A fold-down door in thin ABS is caught at 90° by two flat steel stays, one at each side, and each stay needs a mount glued behind the door, 120 a year. The door's inner face is bowed to a radius of 397.4 mm; measured from its middle, the stay's inner face lies 117 mm to the side, its two screws sit 51.4 mm behind the bow's crown and 80 mm apart in height, and a keyboard's edge begins 100 mm to the side. When someone leans on the open door with 100 N, each stay pulls with 117 N, parallel to the door and toward its hinge, on a line about 121 mm behind the glued face.

The pull acts far behind the door, so the glue has to resist a moment: 117 × 0.121 = 14 Nm. Height helps most against that. I make the mount 100 mm high and 16 mm wide, which keeps the highest stress in the glue near 0.5 MPa and clears the keyboard by 1 mm.

Its front follows the door's bow with 0.2 mm for glue. It is printed solid in ABS, like the door, since a bowed face costs nothing extra in a print.

Two 3.4 mm pilot holes run through the full 16 mm for tapping screws. The part is printed lying on its side, so the layers are parallel to the stay. The pull then runs along the layers, and the screws, which cross them, don't split them.

It is symmetrical top to bottom. Turned over, the same part fits the door's other side.

The part in build123d (millimetres):

```python
"""Stay block. Bonded behind the door; turned over, it fits the other side.
x = 0 is the door's middle and z = 0 the block's mid-height; +Y points back from the door, whose inner face has its crown at y = -214.4."""

import math
from collections import namedtuple
from build123d import *

LIGHT_WALL = 2.6
PITCH = {3: 0.5, 4: 0.7, 5: 0.8, 6: 1, 8: 1.25, 10: 1.5, 12: 1.75}
PILOT_D = 3.4
DESK_HALF = 161
DESK_SIDE_FRONT = -150
DESK_REAR = 156
DESK_CORNER = 22
FRONT_ARC_R = 400
DOOR_FRONT = -217
RECESS_DEPTH = 10
WAIST = DESK_HALF - RECESS_DEPTH
STAY_X = 117
STAY_BLOCK, STAY_AT, STAY_SCREWS, STAY_FOOT_W = (16, 100), (-163, 580), 40, 16  # the block's width and height; the middle of the stay's foot on it
RIB_PLAY = 0.2
Holes = namedtuple("Holes", "places d depth thread sink ream fine", defaults=(0, 0, False, 0))  # each place has +Z out of the hole; thread: its length; fine: its pitch, if not coarse
DOWN, UP = (Align.CENTER, Align.CENTER, Align.MAX), (Align.CENTER, Align.CENTER, Align.MIN)
CUT, KEEP = Mode.SUBTRACT, Mode.INTERSECT
FACING = {"+x": Rot(0, 90, 0), "-x": Rot(0, -90, 0), "+y": Rot(-90, 0, 0), "-y": Rot(90, 0, 0), "+z": Rot(0, 0, 0), "-z": Rot(180, 0, 0)}


def tan(degrees):
    return math.tan(math.radians(degrees))


def facing(way, points):
    return [Pos(*p) * FACING[way] for p in points]


def drill(*patterns):
    for h in patterns:
        with Locations(*h.places):
            Cylinder(h.d / 2, h.thread or h.depth, align=DOWN, mode=CUT)
            if h.depth > h.thread > 0:
                Cylinder((h.d - PITCH[h.d]) / 2, h.depth, align=DOWN, mode=CUT)
            if h.sink:
                with Locations((0, 0, (h.d - h.sink) / 2)):
                    Cone(h.d / 2, h.sink / 2 + 0.2, (h.sink - h.d) / 2 + 0.2, align=UP, mode=CUT)


def block(x, y, z, mode=Mode.ADD):
    with Locations((sum(x) / 2, sum(y) / 2, sum(z) / 2)):
        Box(abs(x[1] - x[0]), abs(y[1] - y[0]), abs(z[1] - z[0]), mode=mode)


def desk_plan(half, front, z, rear=DESK_REAR, inset=0, draft=0, rear_r=0):
    """A bowed front between straight sides, which keep their width at y = DESK_SIDE_FRONT, whatever their draft."""
    arc, corner = FRONT_ARC_R - inset, DESK_CORNER - inset
    side = [(half - inset + (y - DESK_SIDE_FRONT) * tan(draft), y) for y in (front + 20, rear - inset)]
    with BuildSketch() as plan:
        with BuildLine():
            x, y = side[0][0], front + FRONT_ARC_R - math.sqrt(arc**2 - side[0][0] ** 2)
            ThreePointArc((-x, y), (0, front + inset), (x, y))
            Polyline((x, y), side[1], (-side[1][0], side[1][1]), (-x, y))
        make_face()
        fillet(plan.vertices().sort_by(Axis.Y)[:2], corner)
        if rear_r:
            fillet(plan.vertices().sort_by(Axis.Y)[-2:], rear_r)
    return Pos(0, 0, z) * plan.sketch


STAY_POINTS = [(STAY_AT[0], STAY_AT[1] + side * STAY_SCREWS) for side in (-1, 1)]

width, height = STAY_BLOCK
with BuildPart() as piece:
    extrude(desk_plan(WAIST, DOOR_FRONT, 0, inset=LIGHT_WALL + RIB_PLAY), height / 2, both=True)
    block((STAY_X - width, STAY_X), (-300, STAY_AT[0] + STAY_FOOT_W / 2), (-height, height), KEEP)
    drill(Holes(facing("+x", [(STAY_X, y, z - STAY_AT[1]) for y, z in STAY_POINTS]), PILOT_D, width))

result = piece.part
```
